This arm hangs the lower jaw of a moving animal head from its hinge pin, on the left side.

Measure from the pin's axis with the jaw at rest. The chin plate's top lies 35 mm below, and its rear edge 35 mm ahead; the arm is welded on it. The 10 mm pin turns in a flanged bush, 16 mm outside, with a 7 mm body and a 3 mm flange. An 8 mm cross pin, welded in, lies 40 mm from the axis, 8° ahead of straight up. The drive and the closing spring act on it.

When a hand pulls the jaw open, the arm must stop it after 28°, against a fixed 8 mm bar 36 mm from the axis and 55° ahead of straight up.

Arm and bush flange fit between 10 and 28 mm left of the centreline. Design load: 10 N m about the pin. 20 a year.

Hinge, chin and cross pin lie in one plane, so a single laser-cut plate joins them: S355, 8 mm thick. That holds the bush's whole 7 mm body, and with the 3 mm flange it takes 11 of the 18 mm available.

A 30 mm hub surrounds the bush. From it a web runs forward and down to a foot 43 mm long, welded on the chin plate.

A horn, 16 mm wide, reaches up to the cross pin and also acts as the stop. Horn and bar touch when their centrelines are asin((8 + 4) / 36) = 19.5° apart, so the jaw travels 55 - 8 - 19.5, about 28°.

If this arm took the whole 10 N m, the horn would carry 250 N at the cross pin. At the hub's edge, 25 mm away, that is 18 MPa.

The bush's seat is reamed after welding, in line with the jaw's other side.

CAD program (CadQuery, mm):

```python
"""Left jaw arm, drawn flat: the pin's axis is the origin, x points to the rear, y up and z to the left.
JAW_Y, JAW_Z, CHIN_TOP and CHIN_BACK are places in the whole animal."""

import math
import cadquery as cq

CHIN_TOP = 912
THIN = 3
THICK = 8
WELD_GAP = 0.2
JAW_Y = -870
JAW_Z = 950
JAW_RANGE = (-4, 26)
JAW_LEVER_R = 9
JAW_HUB, HORN_R, DOG_R = 30, 8, 40  # hub's diameter, half the horn's width, and distance from the axis to the cross pin, here called the dog
CROSS_PIN = 8
CHIN_BACK = -905
JAW_BUSH = (10, 16, 10, 22, 3)
JAW_LEAN = 90 - sum(JAW_RANGE) / 2
DOG_LEAN = JAW_LEAN + math.degrees(math.asin((JAW_LEVER_R + CROSS_PIN / 2) / DOG_R))


def polar(radius, angle):
    return radius * math.cos(math.radians(angle)), radius * math.sin(math.radians(angle))


sole, dog = CHIN_TOP + THIN - JAW_Z, polar(DOG_R, DOG_LEAN)
plate = (
    cq.Workplane("XY")
    .circle(JAW_HUB / 2)
    .extrude(THICK)
    .polyline([(-82, sole), (CHIN_BACK - JAW_Y - 4, sole), (8, -12), (-8, 8), (-82, sole + 10)])
    .close()
    .extrude(THICK)
    .pushPoints([polar(DOG_R / 2, DOG_LEAN)])
    .slot2D(DOG_R + 2 * HORN_R, 2 * HORN_R, DOG_LEAN)
    .extrude(THICK)
    .faces(">Z")
    .workplane(origin=(0, 0, 0))
    .hole(JAW_BUSH[1])  # seat of the bush
    .pushPoints([dog])
    .hole(CROSS_PIN + WELD_GAP)
)

result = plate
```
